The stator of a small three-phase tachogenerator, which reports a motor's speed at 3 V per 1,000 rpm up to 3,000 rpm, is a 10 mm stack of sheets in a 64.06 mm seat. A six-pole magnet ring, 38 mm across over its sleeve, turns inside it, and a 2 mm pin through the seat's wall reaches in to 30.7 mm radius to set the stack's angle. Each phase has 63 turns of 0.5 mm wire, wound in place; at twenty sheets a motor, 60,000 are needed a year.

With 60,000 sheets a year, a progressive die pays. The sheet is 0.5 mm electrical steel, coated so that no current passes from one to the next.

The bore is 39 mm, which leaves 0.5 mm of air round the magnet's sleeve. Eighteen slots give one slot for each pole and phase. They are round, 5.5 mm across, so the punches are simple and strong and the wire meets no sharp inner corner. Each slot holds 63 × 2 × 3 / 18 = 21 wires in 23.8 mm², which leaves room to wind through the 2 mm mouths. The teeth are 2.7 mm wide at their narrowest, and the yoke behind the slots is 5.75 mm.

The pin's notch is 2.1 mm wide and 1.5 mm deep. It sits behind a tooth, where the yoke has the most metal to spare. Bore and blank are cut last.

The part in CadQuery (millimetres):

```python
"""Tacho lamination."""

import cadquery as cq

SLOT_MOUTH = 2
TACHO_D = 64
TACHO_BORE = 39
TACHO_SHEET = 0.5
TACHO_SLOTS = 18
TACHO_SLOT_D = 5.5
TACHO_SLOT_R = 23.5
PIN_D = 2
PIN_PLAY = 0.1
TACHO_NOTCH = 1.5

slots = (
    cq.Workplane("XY")
    .polarArray(TACHO_SLOT_R, 0, 360, TACHO_SLOTS)
    .circle(TACHO_SLOT_D / 2)
    .extrude(TACHO_SHEET)
)
mouths = (
    cq.Workplane("XY")
    .polarArray(TACHO_SLOT_R - TACHO_SLOT_D / 2, 0, 360, TACHO_SLOTS)
    .rect(TACHO_SLOT_D, SLOT_MOUTH)
    .extrude(TACHO_SHEET)
)
key_notch = (
    cq.Workplane("XY")
    .center(0, TACHO_D / 2)
    .rect(PIN_D + PIN_PLAY, 2 * TACHO_NOTCH)
    .extrude(TACHO_SHEET)
)

lamination = (
    cq.Workplane("XY")
    .circle(TACHO_D / 2)
    .circle(TACHO_BORE / 2)
    .extrude(TACHO_SHEET)
    .cut(slots)
    .cut(mouths)
    .cut(key_notch)
)

result = lamination
```
